Every joint of a 135 mm pitch crawler chain turns on a pin of up to 24.07 mm inside one of these pieces: 4,080 a year. Two links hold it in 38 mm eyes that lie from 24 to 43.5 mm either side of the chain's middle. Between them a sprocket tooth 36 mm wide pushes on it, with 49 kN in steady work and 74 kN at peak.

The joint swings 27 degrees as it runs onto a wheel. A polyurethane seal, 36 mm outside, presses on the joint at each link's outer face to keep grit out. It must not turn in the links.

It is a plain sleeve, 87 mm long, so its ends lie flush with the links' outer faces and the seals run on them. The end chamfers are only 0.6 mm, which leaves a flat face out to 36.9 mm for the 36 mm seal.

Outside it is ground to 38.09 mm. The 0.09 mm of interference over 19.5 mm in each eye keeps it from turning. The 24.4 mm bore gives the pin at least 0.33 mm of play before the bush is pressed in. The eyes then close the bore by about 0.04 mm at both ends, which leaves about 0.29 mm there.

Over the full length, the peak load presses on the pin with 74,000 / (24 × 87) = 35 MPa. On the sprocket tooth it is 74,000 / (38 × 36) = 54 MPa. Both surfaces slide in grit sooner or later, so I use 42CrMo4, induction hardened, with a wall of 6.8 mm.

At 4,080 a year it pays to start from tube: little is bored away, and only the outside is ground.

The model, in build123d:

```python
"""Track bush."""

import cmath
import math
from collections import namedtuple
from build123d import *

Holes = namedtuple("Holes", "at along d depth tap sink pitch ream", defaults=(0, None, None, False))
UP = (0, 0, 1)
COARSE = {6: 1, 8: 1.25, 10: 1.5, 12: 1.75, 16: 2, 20: 2.5, 24: 3, 36: 4}
PRESS = 0.09
LINK_X = (24, 43.5, 44.5, 63)  # faces of the bush eye, then of the pin eye
BUSH_D = 38
BUSH_BORE = 24.4
BUSH, BUSH_INSIDE = [-LINK_X[1], (BUSH_D + PRESS, LINK_X[1])], [-LINK_X[1], (BUSH_BORE, LINK_X[1])]


def pitch_r(gear):
    return gear.module * gear.teeth / 2 / math.cos(math.radians(gear.helix))


def tip_d(gear):
    return 2 * (pitch_r(gear) + gear.module)


STANDING = (Align.CENTER, Align.CENTER, Align.MIN)


def xy(point):
    return point.real, point.imag


def contour(steps, edge=1, bore=False):
    """The (r, z) corners of a turned surface, with each outside corner chamfered."""
    out = -1 if bore else 1
    radii, ends = [d / 2 for d, _ in steps[1:]], [steps[0]] + [z for _, z in steps[1:]]
    beside = [radii[0] - 9 * out] + radii + [radii[-1] - 9 * out]
    points = []
    for k, r in enumerate(radii):
        first, last = [edge if (r - other) * out > edge else 0 for other in (beside[k], beside[k + 2])]
        points += [(r - out * first, ends[k]), (r, ends[k] + first), (r, ends[k + 1] - last), (r - out * last, ends[k + 1])]
    return list(dict.fromkeys(points))


def outline(points, plane=Plane.XY, radius=0):
    with BuildSketch(plane) as sketch:
        with BuildLine():
            Polyline(*points, close=True)
        make_face()
        if radius:
            fillet(sketch.vertices(), radius)
    return sketch.sketch


def half_section(outside, inside=None, edge=1):
    """What is revolved to give a turned piece. A bore that starts further on than the outside is blind."""
    points = contour(outside, edge)
    if not inside:
        back = [(0, points[-1][1]), (0, outside[0])]
    elif inside[0] > outside[0]:
        back = contour(inside, edge, True)[:1:-1] + [(inside[1][0] / 2, inside[0]), (0, inside[0]), (0, outside[0])]
    else:
        back = contour(inside, edge, True)[::-1]
    return outline(points + back, Plane.XZ)


def bore(steps, at=0j, edge=1):
    """Cuts a stepped bore, with a lead-in at each mouth."""
    points = contour(steps, edge, True)
    section = outline(points + [(0, points[-1][1]), (0, steps[0])], Plane((*xy(at), 0), (1, 0, 0), (0, -1, 0)))
    revolve(section, Axis((*xy(at), 0), UP), mode=Mode.SUBTRACT)


def drill(*patterns):
    for holes in patterns:
        with Locations(*[Plane(at, z_dir=holes.along) for at in holes.at]):
            core = holes.d - (holes.pitch or COARSE[holes.d]) if holes.tap else holes.d
            if holes.depth > holes.tap:
                Cylinder(core / 2, holes.depth, align=STANDING, mode=Mode.SUBTRACT)
            if holes.tap:
                Cylinder(holes.d / 2, holes.tap, align=STANDING, mode=Mode.SUBTRACT)
            if holes.sink:
                Cylinder(holes.sink[0] / 2, holes.sink[1], align=STANDING, mode=Mode.SUBTRACT)


def keyseat(key):
    with Locations((key.shaft / 2 - key.sunk, 0, key.middle)):
        Box(key.height, key.width, key.length - key.width, align=(Align.MIN, Align.CENTER, Align.CENTER), mode=Mode.SUBTRACT)
    ends = [(key.shaft / 2 - key.sunk, 0, key.middle + way * (key.length - key.width) / 2) for way in (1, -1)]
    drill(Holes(ends, (1, 0, 0), key.width, key.height))


def keyway_top(key):
    return key.shaft / 2 - key.sunk + key.height + 0.3


def keyway(key, way=1):
    with Locations((way * keyway_top(key) / 2, 0, key.middle)):
        Box(keyway_top(key), key.width, 500, mode=Mode.SUBTRACT)


def flank(gear, root, tip, count=6):
    """Points up one side of a 20 degree involute tooth that is centred on +x."""
    helix, r = math.radians(gear.helix), pitch_r(gear)
    pressure = math.atan(math.tan(math.radians(20)) / math.cos(helix))
    base = r * math.cos(pressure)
    half = math.pi / 2 / gear.teeth - gear.backlash / 2 / r + math.tan(pressure) - pressure
    low, high = [math.sqrt(max(radius / base, 1) ** 2 - 1) for radius in (root, tip)]
    rolls = [low + (high - low) * k / (count - 1) for k in range(count)]
    points = [cmath.rect(base * math.hypot(1, roll), -(half - roll + math.atan(roll))) for roll in rolls]
    return ([cmath.rect(root, -half)] if root < base else []) + points


def twist(gear, z):
    """Degrees by which the teeth have wound on at z."""
    return math.degrees((z - gear.start) * math.tan(math.radians(gear.helix)) / pitch_r(gear))


def hobbed_flank(gear):
    """The fillet that the hob's corner leaves in a pinion's root, and the involute above it. On a wheel, the involute runs down to the root."""
    if gear.teeth > 40:
        return flank(gear, pitch_r(gear) - 1.25 * gear.module, tip_d(gear) / 2)
    r, nose, depth = pitch_r(gear), 0.2 * gear.module, 1.05 * gear.module
    slope = math.tan(math.radians(20)) / math.cos(math.radians(gear.helix))
    corner = math.pi * r / 2 / gear.teeth + depth * slope + nose * math.hypot(1, slope) - gear.backlash / 2
    runs = [depth / slope * k / 4 for k in range(5)]
    root = [(r + complex(-depth, run) * (1 + nose / math.hypot(depth, run))) * cmath.rect(1, -(corner + run) / r) for run in runs]
    return root[:-1] + flank(gear, abs(root[-1]), tip_d(gear) / 2)


def toothed(gear):
    """The toothed length of a gear, as a solid."""
    rising, step, edges = hobbed_flank(gear), cmath.rect(1, 2 * math.pi / gear.teeth), []
    for k in range(gear.teeth):
        up, down, following = [[(*xy(p * step ** k), gear.start) for p in run] for run in (rising, [p.conjugate() for p in rising[::-1]], [rising[0] * step])]
        edges += [Edge.make_spline(up), Edge.make_line(up[-1], down[0]), Edge.make_spline(down), Edge.make_line(down[-1], following[0])]
    face, width = Face(Wire(edges)), (0, 0, gear.end - gear.start)
    return Solid.extrude_linear_with_rotation(face, (0, 0, gear.start), width, twist(gear, gear.end)) if gear.helix else Solid.extrude(face, width)


outside = BUSH
inside = BUSH_INSIDE
holes = ()
gear = None
spline = None
seat = None
slot = None
edge = 0.6

hobbed = {tip_d(teeth): teeth for teeth in (gear, spline) if teeth}
outside = [outside[0]] + [(d - 4.6 * hobbed[d].module if d in hobbed else d, z) for d, z in outside[1:]]
with BuildPart() as piece:
    revolve(half_section(outside, None if gear else inside, edge), Axis.Z)
    for teeth in hobbed.values():
        add(toothed(teeth))
    if gear and inside:
        bore(inside)
    if seat:
        keyseat(seat)
    if slot:
        keyway(slot)
    drill(*holes)

result = piece.part
```
